- Moving half of the hinge in a drone's arm. Datum: the butt plane where the halves meet, and the arm's axis.
- Fixed half: a 48 mm round face with two cheeks 11.2 mm apart. They carry an upright 5 mm pin in the butt plane, 17 mm beside the axis, and reach 5.5 mm past that plane.
- The arm folds by up to 138 degrees; one of the four is fitted upside down.
- A 48 mm bore lock sleeve pulls this part home with a 45-degree inner cone, which starts 23.5 mm outboard and narrows to 43.4 mm.
- The arm's tube, 40 mm outside and 37 mm inside, starts 26 mm outboard. Its four 3.3 mm rivet holes lie 34 mm outboard, at the top, the bottom and both sides.
- Power leads pass through the middle.
- Loads: locked, 150 N of lift 305 mm out. Unlocked, the arm's weight and a 50 N push at its end, 19 N m on the pin.
- Wet use; 240 a year.

Locked, the joint carries 46 N m. I leave that to the butt face and the cone, and ream the pin's eye to 5.15 mm so that the clamped faces, not the pin, set the position. Unlocked, 19 N m acts over an eye only 11 mm wide, some 1.7 kN at each edge. That calls for 7075-T6.

Most of the shape is round, so it is turned: a 47.9 mm nose with a 45-degree cone, then a 36.8 mm spigot, 40 mm long, with 0.2 mm left for glue. The bore is 24 mm at the face and 32 mm in the spigot, for the leads.

Milling leaves the 11 mm tongue with a rounded knuckle, and cuts a notch 20 mm deep on each side where the cheeks swing. The notch's corner round is 4 mm, cut with an 8 mm cutter. A 5.2 mm round leaves an edge at the bore that stands 5.78 mm from the middle plane, 0.18 mm into each cheek, so they collide past some 95 degrees of fold, where the cheeks' outer corners swing into it. With 4 mm the edge stands at 5.51 mm, 0.09 mm clear of the cheek. Pin hole and four rivet holes are made in one jig, because they set the rotor upright. The tongue is symmetrical about the arm's middle plane, so it also works upside down.

The part in build123d (millimetres):

```python
"""Fold tongue.

The origin is where the arm's axis meets the butt plane. Z runs outboard along the arm, Y toward the pin, and the upright pin lies along X.
FOLD_R (the butt plane) and TONGUE_RIVETS are counted from the drone's centre.
"""

from build123d import *

FORE = (1, 0, 0)
LEFT = (0, 1, 0)
UP = (0, 0, 1)
ORIGIN, SIDES = (0, 0, 0), (1, -1)
STANDING = (Align.CENTER, Align.CENTER, Align.MIN)
RIVET_HOLE = 3.3
GLUE_PLAY = 0.2
SLIDE_PLAY = 0.1
LEAD_IN = 0.5
FOLD_R = 345
ARM_D, ARM_WALL = 40, 1.5
ARM_BORE = ARM_D - 2 * ARM_WALL
TONGUE_RIVETS = 379  # a ring of four under the sleeve: they set the rotor's axis upright and back up the bond
NOSE_D, NOSE_BORE, NOSE_L = 48, 24, 9
FLANGE_L, CONE_L, SPIGOT_L, SPIGOT_BORE = 26, 2.5, 40, 32  # the cone is 45 degrees a side
PIN_D = 5
PIN_Y = 17
PIN_PLAY = 0.15
KNUCKLE, KNUCKLE_ROUND, KNUCKLE_CHAMFER = 5.5, 5, 2
TONGUE_W = 11
NOTCH_Y = 7
NOTCH_DEPTH = 20
NOTCH_ROUND = 4  # a larger round leaves an edge at the bore that the fork's cheeks hit as the arm folds


def facing(at, way):
    """A place whose Z axis points that way."""
    return Plane(at, z_dir=way).location


def outline(corners, plane=Plane.XY):
    """A sketch through corners (x, y) or (x, y, radius)."""
    with BuildSketch(plane) as sketch:
        Polygon(*(corner[:2] for corner in corners), align=None)
        for x, y, radius in (corner for corner in corners if len(corner) == 3):
            fillet(sketch.vertices().sort_by_distance((x, y, 0))[0], radius)
    return sketch.sketch


def turned(section, mode=Mode.ADD):
    """Revolves corners (radius, z) about Z."""
    revolve(outline(section, Plane.XZ), Axis.Z, mode=mode)


def boss(d, length, at=ORIGIN, along=UP, mode=Mode.ADD):
    with Locations(facing(at, along)):
        Cylinder(d / 2, length, align=STANDING, mode=mode)


def bore(d, depth, at=ORIGIN, along=UP):
    boss(d, depth, at, along, Mode.SUBTRACT)


def case(size, radius, plane=Plane.XY, mode=Mode.ADD):
    """A box with rounded upright corners that stands on the plane."""
    with BuildSketch(plane) as sketch:
        RectangleRounded(*size[:2], radius)
    extrude(sketch.sketch, size[2], mode=mode)


def hole(at, along, d, depth, **more):
    return {"at": tuple(at), "along": tuple(along), "d": d, "depth": depth, **more}


def cross_hole(centre, along, d, across, **more):
    """A hole right through a tube or boss."""
    return hole(Vector(centre) - Vector(along) * across / 2, along, d, across + d, **more)


def drill(holes):
    for h in holes:
        bore(h.get("ream", h["d"]), h["depth"], h["at"], h["along"])
        if "countersink" in h:
            with Locations(facing(h["at"], h["along"])):
                Cone(h["countersink"] / 2, 0, h["countersink"] / 2, align=STANDING, mode=Mode.SUBTRACT)
        if "tap" in h:
            bore(h["tap"], h["tap_depth"], h["at"], h["along"])


TONGUE_HOLES = [cross_hole((0, PIN_Y, 0), FORE, PIN_D - 0.1, TONGUE_W, ream=PIN_D + PIN_PLAY),
                *(cross_hole((0, 0, TONGUE_RIVETS - FOLD_R), way, RIVET_HOLE, ARM_BORE) for way in (LEFT, FORE))]
NOSE_R = (NOSE_D - SLIDE_PLAY) / 2
SPIGOT_R = (ARM_BORE - GLUE_PLAY) / 2
TONGUE_OUTSIDE = [(NOSE_R - KNUCKLE_CHAMFER, -KNUCKLE), (NOSE_R, KNUCKLE_CHAMFER - KNUCKLE), (NOSE_R, FLANGE_L - CONE_L),
                  (NOSE_R - CONE_L, FLANGE_L), (SPIGOT_R, FLANGE_L), (SPIGOT_R, FLANGE_L + SPIGOT_L - LEAD_IN),
                  (SPIGOT_R - LEAD_IN, FLANGE_L + SPIGOT_L)]
TONGUE_INSIDE = [(SPIGOT_BORE / 2 + 1, FLANGE_L + SPIGOT_L), (SPIGOT_BORE / 2, FLANGE_L + SPIGOT_L - 1),
                 (SPIGOT_BORE / 2, NOSE_L + (SPIGOT_BORE - NOSE_BORE) / 2), (NOSE_BORE / 2, NOSE_L), (NOSE_BORE / 2, -KNUCKLE)]


def knuckle_waste(way):
    """What is cut from a fitting's end to leave the rounded knuckle; way is the sign of the end's Z."""
    edge, top = PIN_Y - KNUCKLE, way * KNUCKLE
    return outline([(-NOSE_D, 0), (edge, 0), (edge, top, KNUCKLE_ROUND), (NOSE_D, top), (NOSE_D, 2 * top), (-NOSE_D, 2 * top)], Plane.YZ)


with BuildPart() as tongue:
    turned(TONGUE_OUTSIDE + TONGUE_INSIDE)
    extrude(knuckle_waste(-1), NOSE_D, both=True, mode=Mode.SUBTRACT)
    for side in SIDES:  # room for the fork's cheeks
        notch = Plane((side * (TONGUE_W + NOSE_D) / 2, NOTCH_Y + NOSE_D / 2, -KNUCKLE))
        case((NOSE_D, NOSE_D, KNUCKLE + NOTCH_DEPTH), NOTCH_ROUND, notch, Mode.SUBTRACT)
    drill(TONGUE_HOLES)

result = tongue.part
```
